On top of a warehouse truck's mast, a navigation scanner stands on a bridge above a steel plate. Two side pieces carry the bridge. Design one that fits either side. Sideways and rearward distances are from the mast's axis, in mm.

- The plate below has 4.5 mm holes 70 to the side, at 20 ahead of the axis and 50 behind it. Screws come from underneath.
- The scanner's cradle rests 65 above the plate, with 4.5 mm holes 70 to the side, at 0 and 40 behind the axis. Screws come from above.
- A small radio router hangs on the inner face of one piece, by two M3 screws from outside, 44 apart and centred on the axis at half height.
- The plate ends 90 to the side, but for a lamp's arm in the middle, and 64 ahead and behind.
- The scanner weighs 0.8 kg, but someone may push it sideways with 300 N.
- 600 a year.

A channel section gives both screw faces and the router's wall in one piece. It is 4 mm S235, laser-cut and folded twice: 65 high and 128 deep, flush with the plate's edge, with 28 mm flanges turned inward.

The screws arrive from below and above, where no hand can hold a nut inside. The flanges are therefore tapped M4, with one diameter of thread in the 4 mm.

A sideways push of 300 N puts about 150 N × 65 mm on each web. Its section is 128 × 4² / 6 = 341 mm³, so the sideways force alone gives about 29 MPa. The wide web works as a stiff leg without ribs.

To serve on either side, the hole pattern is repeated mirrored front to back: four holes below, three above and two for the router. A few spare holes cost less than a second part to stock.

The part in OpenSCAD (millimetres):

```openscad
// Head cheek.

$fn = 96;

SIDES = [-1, 1];
MAST_Y = 320;
HEAD_Z = 1757;
HEAD_T = 6;
HEAD_HALF = 90;
HEAD_DEEP = 128;
HEAD_TOP = HEAD_Z + HEAD_T;
BRIDGE_TOP = 1828;
HEAD_CHEEK_T = 4;
CRADLE_Y = 340;
CRADLE_SCREWS = [140, 40];
BRIDGE_SCREWS = [[70, MAST_Y - 20], [70, MAST_Y + 50]];
ROUTER_SCREWS = 44;
CLEAR_3 = 3.4;

high = BRIDGE_TOP - HEAD_TOP;
flange = 28;
eps = 0.01;

// A rounded section, set in from the outside of the cheek.
module rounded(inset, radius) {
    offset(r = radius) offset(delta = -radius)
        translate([0, inset])
            square([HEAD_HALF - inset, high - 2 * inset]);
}

// The section of the bent sheet, open towards the mast.
module folded() {
    intersection() {
        difference() {
            rounded(0, 2 * HEAD_CHEEK_T);
            rounded(HEAD_CHEEK_T, HEAD_CHEEK_T);
        }
        translate([HEAD_HALF - flange, -1])
            square([flange + 1, high + 2]);
    }
}

// A drill through the sheet whose lower face is at z.
module drill(d, z = 0) {
    translate([0, 0, z - eps])
        cylinder(d = d, h = HEAD_CHEEK_T + 2 * eps);
}

difference() {
    rotate([90, 0, 0])
        linear_extrude(height = HEAD_DEEP, center = true)
            folded();

    // drilled alike at both ends, so that it serves on either side
    for (s = SIDES) {
        for (p = BRIDGE_SCREWS)
            translate([p[0], s * (p[1] - MAST_Y), 0])
                drill(4);
        for (j = SIDES)
            translate([CRADLE_SCREWS[0] / 2, s * (CRADLE_Y + j * CRADLE_SCREWS[1] / 2 - MAST_Y), 0])
                drill(4, high - HEAD_CHEEK_T);
        translate([HEAD_HALF, s * ROUTER_SCREWS / 2, high / 2])
            rotate([0, -90, 0])
                drill(CLEAR_3);
    }
}
```
